This is the shaft on which a robot's head and neck turn, 50° each way. Datum: the top face of the upper bearing's inner ring, z up.

Downward come a bearing of 20 bore and 7 width, a 16 mm spacer, a second such bearing, a 4 mm ring and an M20 x 1 locknut 9.6 high. Upward, a gear wheel sits at z 11.1, bored 17 and 14 thick. On it lie a 3 mm plate with a 17.3 hole and the neck column, whose foot has a 17 mm bore 13.5 deep. Four M4 screws from below, at (±18, ±6), pull wheel, plate and column together. Below, four fixed M4 button heads, domed and 7.6 across, sit at radius 26 on a fixed ring, which is bored 29 and has its top at z 2.1. The heads reach z 4.3, from radius 22 outward.

Nine 2.5 mm cables run up the middle and twist with the head. A shove on the head puts 16 N m on the shaft at the upper bearing. Five a year.

Everything here is round about one axis, so the shaft is turned from 6061 aluminium, with bearing seat and thread cut in one chucking to run true.

The cables set the bore. Nine leads pack to about 9 mm, and 14 mm leaves them room to twist. That leaves a 3 mm wall in the 20 mm seat. There 16 N m gives 16,000 / 597 mm³ = 27 MPa, far below yield.

A 23 mm shoulder rests on the inner ring and clears the outer one. Above it, a 46 mm flange, 4 thick, has four 4.5 mm holes and just covers the M4 heads. Its underside is at z 7.1, over the fixed screws. The M4 heads hang 4 mm lower, to z 3.1, and reach out to radius 22.5, so as the head turns they pass beside the domes of the fixed heads with only about 0.4 mm to spare. No washers may go under them. A 16.97 mm spigot rises 20 mm to centre the wheel and enters the column by 3.

The thread ends in an 18.4 mm relief groove, which begins under the 4 mm ring, so the nut can tighten fully. Both ends of the bore are chamfered for the cables.

CAD program (OpenSCAD, mm):

```openscad
// Yaw shaft. The lower end is threaded M20 x 1 for the locknut.

$fn = 96;
eps = 0.01;

CLEARANCE = 4.5;  // M4
BEARING_BORE = 20;
LEAD_IN = 0.4;
DECK_TOP = 306;
HOUSING_FLANGE = [62, 5];
SPACER_D = 23;
END_PLAY = 0.1;
SHOULDER_Z = DECK_TOP + HOUSING_FLANGE[1] - END_PLAY;  // where the shaft sits on the upper bearing
WHEEL_Z = DECK_TOP + 16;
WHEEL_HUB = 14;
SHAFT_FLANGE = [46, 4];
SHAFT_BORE = 14;
SPIGOT_D = 17;
SHAFT_END = 46;
SHAFT_THREAD = 13.5;
PLATFORM_T = 3;
COLUMN_SCREWS = [for (x = [-18, 18], y = [-6, 6]) [x, y]];

SHAFT_SEAT = WHEEL_Z - SHOULDER_Z;
SHAFT_TOP = SHAFT_SEAT + WHEEL_HUB + PLATFORM_T + 3;
SHAFT_RELIEF = [18.4, 2.5];
SHAFT_UNDER = SHAFT_SEAT - SHAFT_FLANGE[1];

seat = BEARING_BORE / 2;
spigot = SPIGOT_D / 2 - 0.015;
flange = SHAFT_FLANGE[0] / 2;
groove = SHAFT_RELIEF[0] / 2;
relief = SHAFT_THREAD - SHAFT_END;

// A conical lead-in that opens a bore of diameter d at z = 0, going up.
module lead_in(d, size = LEAD_IN) {
    translate([0, 0, -eps])
        cylinder(r1 = d / 2 + size + eps, r2 = d / 2 - eps, h = size + 2 * eps);
}

// The bearing side and the spigot side; z = 0 is the shoulder on the upper bearing.
module shaft_profile() {
    difference() {
        polygon([
            [0, -SHAFT_END],
            [seat - 0.8, -SHAFT_END],
            [seat, 0.8 - SHAFT_END],
            [seat, 0],
            [SPACER_D / 2, 0],
            [SPACER_D / 2, SHAFT_UNDER],
            [flange, SHAFT_UNDER],
            [flange, SHAFT_SEAT],
            [spigot, SHAFT_SEAT],
            [spigot, SHAFT_TOP - 0.5],
            [spigot - 0.5, SHAFT_TOP],
            [0, SHAFT_TOP]
        ]);
        translate([groove, relief - SHAFT_RELIEF[1]])
            square([BEARING_BORE - groove, SHAFT_RELIEF[1]]);
    }
}

module shaft() {
    difference() {
        rotate_extrude() shaft_profile();

        translate([0, 0, -SHAFT_END - eps])
            cylinder(d = SHAFT_BORE, h = SHAFT_END + SHAFT_TOP + 2 * eps);
        translate([0, 0, -SHAFT_END]) lead_in(SHAFT_BORE);
        translate([0, 0, SHAFT_TOP]) mirror([0, 0, 1]) lead_in(SHAFT_BORE);

        for (p = COLUMN_SCREWS)
            translate([p[0], p[1], SHAFT_UNDER - eps])
                cylinder(d = CLEARANCE, h = SHAFT_FLANGE[1] + 2 * eps);
    }
}

shaft();
```
